A fresh adapter separates each surgical tool from its motors. It houses four discs that pass on their turning.

Datum: incision; x up the tool shaft, y forward.
- Below: a 1 mm plate, top at x = 488, is welded on to shut the discs in. 3 mm pins rise through it to x = 491 at y = −34, −16, z = 0.
- Discs at y = −9, −28, z = ±15: flange ø12 by 4, hub ø9.4 upward, with pegs that drive the tool and end 4.8 mm above the flange. Flanges move between x = 488.4 and 494.4 and need 0.25 mm side play.
- Tool: seat x = 497; 4 mm holes, 5 deep, at y = −18.5, z = ±18. Its barbs, y = −24 to −13, reach in to z = ±23.2 and hook at x = 491.9.
- Carriage latches hook at x = 491.1, z = ±26.7, y = −41.5 to −27.
- Shaft ø10 enters from the front.
- Drives: 0.45 Nm each.
- 160 go out with new systems; about 32,000 a year are used.

At 32,000 a year and one use each, this is an injection moulding. Polycarbonate is tough enough for the catches and can be welded to its floor by ultrasound. That weld needs a ridge that melts first, since a flat rim on a flat plate would bond only in patches. So the rim's underside has a ridge 0.5 mm high with a 60° tip, all the way round. Its middle runs 1 mm outside the inner outline, so that its 0.63 mm foot also fits inside the barbs' pockets, where the rim is only 1.6 mm wide. Spread over the rim's 470 mm², its 34 mm³ hold rim and plate at most 0.07 mm apart, and the carriage's latches have 0.1 mm over the lugs.

The part is a shallow box, 9 mm high, with everything inside drawn from the open underside. Outer walls have 3° of draft and inner ones 0.8 to 1°. The 10 mm holes in the roof would drag on their cores if they were straight, so they widen to 10.1 mm at their lower edge, which is 1.4° of draft. The inside follows the outline, so that most of the outer wall is about 2 to 3 mm thick; the roof is 2 mm.

Four round sockets, 12.5 mm at the roof, give the flanges their play. The 10 mm holes above pass the hubs but keep the flanges in. Two blind bosses fit over the pins.

Two tapered studs enter the tool's holes. If all four drives pull one way, they share 4 × 0.45 / 0.036 = 50 N each. Side lugs take the carriage's latches, and pockets 4 mm high take the tool's barbs. A 12 mm notch clears the shaft.

The part in CadQuery (millimetres):

```python
"""Sterile adapter."""

from math import radians, tan
import cadquery as cq


def grid(xs, ys, zs):
    return [(x, y, z) for x in xs for y in ys for z in zs]


def both(v, middle=0):
    return middle - v, middle + v


SPAR_W = 60
CARRIAGE_X = (392, 487)
ADAPTER_X = 497
SPOOLS = [(-9, 15), (-9, -15), (-28, 15), (-28, -15)]  # roll, wrist and two jaws
PEG_LEAD = 0.4
PEG_PLAY = 0.08
ADAPTER_DRAFT = 3
WELD_RIDGE = dict(height=0.5, slope=30, tip=0.05, out=1)  # under the rim, with its middle this far outside the room: it melts first when the floor is welded on
ADAPTER_ROOM = [(-41, -21, 2), (6, -21, 2), (6, -8, 1), (-8, -8, 6.5), (-8, 8, 6.5), (6, 8, 1), (6, 21, 2), (-41, 21, 2)]  # it keeps the moulding's walls even
ADAPTER_STUDS, STUD_SIZE = grid([ADAPTER_X], [-18.5], both(18)), (4, 3.5)  # they locate the instrument before the pegs touch, and take the drives' torque
ADAPTER_DOWELS = dict(d=3, seats=grid([CARRIAGE_X[1] - 4], (-34, -16), [0]))
ADAPTER_FLOOR = CARRIAGE_X[1] + 1
ADAPTER_LUG = dict(top=CARRIAGE_X[1] + 4, ys=(-41.5, -27))


def corners(xs, ys):
    return [(xs[0], ys[0]), (xs[1], ys[0]), (xs[1], ys[1]), (xs[0], ys[1])]


def turned(profile, at):
    """Revolves a profile of (diameter, height) about the line along x through a point."""
    plane = cq.Plane(origin=at, xDir=(0, 0, -1), normal=(0, -1, 0))
    return cq.Workplane(plane).polyline([(d / 2, h) for d, h in profile]).close().revolve(360, (0, 0, 0), (0, 1, 0))


def with_sides(outline):
    """Each corner of an outline with its radius and the directions of the sides before and after it."""
    out = []
    for before, (x, y, r), after in zip([outline[-1], *outline], outline, [*outline[1:], outline[0]]):
        a = cq.Vector(x - before[0], y - before[1]).normalized()
        b = cq.Vector(after[0] - x, after[1] - y).normalized()
        out.append((cq.Vector(x, y), r, a, b))
    return out


def outline_wire(outline, x):
    """A right-angled outline in y and z, with its corners rounded."""
    arcs = [(p - a * r, p + b * r) for p, r, a, b in with_sides(outline)]
    wire = cq.Workplane("YZ", origin=(x, 0, 0)).moveTo(arcs[-1][1].x, arcs[-1][1].y)
    for start, end in arcs:
        wire = wire.lineTo(start.x, start.y).tangentArcPoint((end.x, end.y), relative=False)
    return wire.close().val()


def inset(outline, by):
    """An anticlockwise outline with its corner radii, moved inward."""
    out = []
    for p, r, a, b in with_sides(outline):
        turn = a.cross(b).z
        moved = p + (b - a) * (by / turn)
        out.append((moved.x, moved.y, r - by if turn > 0 else r + by))
    return out


ADAPTER_OUTLINE = [(-43, -24, 4), (8, -24, 4), (8, -6, 1), (-6, -6, 5), (-6, 6, 5), (8, 6, 1), (8, 24, 4), (-43, 24, 4)]  # in y and z; the shaft lies in its notch


def drafted(outline, x0, x1, draft):
    """A tapered prism along x."""
    end = inset(outline, (x1 - x0) * tan(radians(draft)))
    return cq.Workplane(obj=cq.Solid.makeLoft([outline_wire(outline, x0), outline_wire(end, x1)], True))


def adapter_solid():
    top, ys = ADAPTER_LUG["top"], ADAPTER_LUG["ys"]
    solid = drafted(ADAPTER_OUTLINE, ADAPTER_FLOOR, ADAPTER_X, ADAPTER_DRAFT)
    solid = solid.union(drafted([(*p, 1) for p in corners((ys[0] + 1, ys[1] - 1), both(SPAR_W / 2 - 2.5))], ADAPTER_FLOOR, top, 1))  # the carriage's latches hook over these lugs
    for place in ADAPTER_STUDS:
        solid = solid.union(peg(*STUD_SIZE, place, 0.04))
    return solid


def peg(hole, height, at, taper=0):
    """A peg with a lead-in, for a hole or slot of this size."""
    d = hole - PEG_PLAY - 2 * taper
    return turned([(0, 0), (d, 0), (d - 2 * taper, height - PEG_LEAD), (d - 2 * PEG_LEAD, height), (0, height)], at)


# It clips on by hand for each patient, with its four discs shut in, which a finger turns onto the tongues of the motor shafts. The drape that is sealed to its rim is left out
roof, catch = ADAPTER_X - 2, CARRIAGE_X[1] + 5
sockets, bosses = [(0, y, z) for y, z in SPOOLS], [(0, y, z) for _, y, z in ADAPTER_DOWELS["seats"]]

# the weld ridge's outer and inner flanks
outer, inner = [
    drafted(inset(ADAPTER_ROOM, side * WELD_RIDGE["tip"] / 2 - WELD_RIDGE["out"]), ADAPTER_FLOOR - WELD_RIDGE["height"], ADAPTER_FLOOR, side * WELD_RIDGE["slope"])
    for side in (-1, 1)
]
plate = outer.cut(inner).union(adapter_solid())
plate = plate.cut(drafted(ADAPTER_ROOM, ADAPTER_FLOOR, roof, 1))
for at in sockets:
    plate = plate.union(turned([(0, ADAPTER_FLOOR), (15.3, ADAPTER_FLOOR), (15.5, roof), (0, roof)], at))
    plate = plate.cut(turned([(0, ADAPTER_FLOOR), (12.7, ADAPTER_FLOOR), (12.5, roof), (10.1, roof), (10, ADAPTER_X), (0, ADAPTER_X)], at))
for at in bosses:
    plate = plate.union(turned([(0, ADAPTER_FLOOR), (6.2, ADAPTER_FLOOR), (6.4, roof), (0, roof)], at))
    plate = plate.cut(turned([(0, ADAPTER_FLOOR), (ADAPTER_DOWELS["d"] + 0.3, ADAPTER_FLOOR), (ADAPTER_DOWELS["d"] + 0.1, roof), (0, roof)], at))
for side in (-1, 1):  # catches of the instrument's latches
    plate = plate.cut(drafted([(*p, 1) for p in corners((-26, -11), both(3, side * 25.6))], ADAPTER_FLOOR, catch, 1))

result = plate
```
